This part closes the lower end of a gripper's air cylinder and stops its piston. Heights are from the inner face of a 38 mm retaining ring, on which it rests; the ring's lugs reach in to 29 mm diameter. The housing's bore is 38 mm at the ring and narrows to 37 mm just above. The piston must stop at 5 mm, landing on a 16 mm boss, and a screw head 8.5 mm across hangs 5 mm below that boss. The housing's mounting face lies 3.5 mm below the ring's inner face and must stay clear. Air at 8 bar pushes with about 860 N, and the piston with about 880 N. Fitters remove it to change seals. 600 are wanted each year.

The hanging screw head decides the shape. It needs a pocket 5.6 mm deep, more than the 5 mm between ring and stop, so the cover has a 24 mm boss that bulges down through the ring. The boss is 3 mm high, 0.5 mm short of the mounting face, and leaves a 2.4 mm floor under the pocket.

The pocket is 11 mm across, so the piston's 16 mm boss lands on solid metal round it. A groove in the cover's boss gives a puller something to grip.

The body is 36.9 mm across with a 37.9 mm rim and a cone between, matching the stepped bore. An O-ring of 1.5 mm cord in a 34.6 mm groove is squeezed 20%, which suits a joint that does not slide. It is turned from 6061-T6 from both sides and anodised.

The model, in FreeCAD:

```python
"""Base cover."""

import math
import FreeCAD as App
import Part
from FreeCAD import Vector

EDGE = 0.5
LEAD_IN = 0.3
MOUTH_D = 38
SEAT_D = 37
COVER_TOP = 8.5
RING_Z = 2
RING_T = 1.5
COVER_Z = RING_Z + RING_T
COVER_D, COVER_T = SEAT_D - 0.1, COVER_TOP - COVER_Z
COVER_RIM_D, COVER_RIM_T = MOUTH_D - 0.1, 0.6
COVER_BOSS_D, COVER_BOSS_H = 24, 3
PRY_GROOVE_D, PRY_GROOVE_W = 20, 1.5  # for a puller's claws
COVER_GROOVE_D, COVER_GROOVE_Z, COVER_GROOVE_W = 34.6, 2.2, 2
COVER_RECESS_D, COVER_RECESS_DEPTH = 11, 5.6  # room for the piston screw's head


def cone_of(wide, narrow):
    """Length of a 30 degree lead-in between two diameters."""
    return (wide - narrow) / 2 * math.sqrt(3)


def turned(outline):
    """A piece turned about Z from its half section of (diameter, z) corners."""
    points = [Vector(d / 2, 0, z) for d, z in outline]
    face = Part.Face(Part.makePolygon(points + points[:1]))
    return face.revolve(Vector(0, 0, 0), Vector(0, 0, 1), 360)


e, low, high = LEAD_IN, COVER_GROOVE_Z, COVER_GROOVE_Z + COVER_GROOVE_W
floor = COVER_T - COVER_RECESS_DEPTH

result = turned([
    (0, -COVER_BOSS_H), (COVER_BOSS_D - 2 * EDGE, -COVER_BOSS_H), (COVER_BOSS_D, EDGE - COVER_BOSS_H),
    (COVER_BOSS_D, -PRY_GROOVE_W), (PRY_GROOVE_D, -PRY_GROOVE_W), (PRY_GROOVE_D, 0),
    (COVER_RIM_D, 0), (COVER_RIM_D, COVER_RIM_T), (COVER_D, COVER_RIM_T + cone_of(COVER_RIM_D, COVER_D)),
    (COVER_D, low), (COVER_GROOVE_D, low), (COVER_GROOVE_D, high), (COVER_D, high),
    (COVER_D, COVER_T - e), (COVER_D - 2 * e, COVER_T), (COVER_RECESS_D + 2 * e, COVER_T), (COVER_RECESS_D, COVER_T - e),
    (COVER_RECESS_D, floor), (0, floor),
])
Part.show(result)
```
